The receiver in a toy car works at 2.4 GHz and needs an antenna that gives at least 15 m of reach, whichever way the car points.

- It stands on a circuit board 1.6 mm thick, in a plated hole of 1.0 mm that leads to the radio's matching network.
- Measured from the board's top face, the plastic roof above is 27 mm high. Behind the hole there is free room for 15 mm toward the car's tail.
- The car is dropped and shaken, and nothing else supports the antenna.
- It is fitted by hand before the body is closed.
- 150,000 a year.

A quarter wave at 2.44 GHz is 300,000 / 2,440 / 4 = 31 mm. A straight wire of that length would hit the roof at 27 mm, so it has to be bent.

It rises straight for 20 mm, turns aft through a bend of 3 mm radius and runs on for 6.3 mm. That makes 31 mm along the wire and about 23.4 mm in height. Most of it stands upright, so it radiates evenly all round the car.

Copper wire of 0.8 mm stands by itself and passes easily through the 1.0 mm hole. Tin plating keeps it ready for solder. A tail of 2.6 mm reaches 1 mm out below the board, enough for a sound joint. A wire machine cuts and bends it in one run.

The model, in CadQuery:

```python
"""Antenna wire. z = 0 is the board's top face; the free end points aft."""

from math import pi
import cadquery as cq

ANTENNA_D, ANTENNA_RISE, ANTENNA_BEND, ANTENNA_TAIL = 0.8, 20, 3, 2.6
ANTENNA_TOP = 31 - ANTENNA_RISE - ANTENNA_BEND * pi / 2  # 31 over the board in all, a quarter wave at 2.44 GHz

knee = ANTENNA_RISE + ANTENNA_BEND
path = (
    cq.Workplane("XZ")
    .moveTo(0, -ANTENNA_TAIL)
    .lineTo(0, ANTENNA_RISE)
    .tangentArcPoint((-ANTENNA_BEND, knee), relative=False)
    .lineTo(-ANTENNA_BEND - ANTENNA_TOP, knee)
    .wire()
)
wire = cq.Workplane("XY", origin=(0, 0, -ANTENNA_TAIL)).circle(ANTENNA_D / 2).sweep(path)

result = wire
```
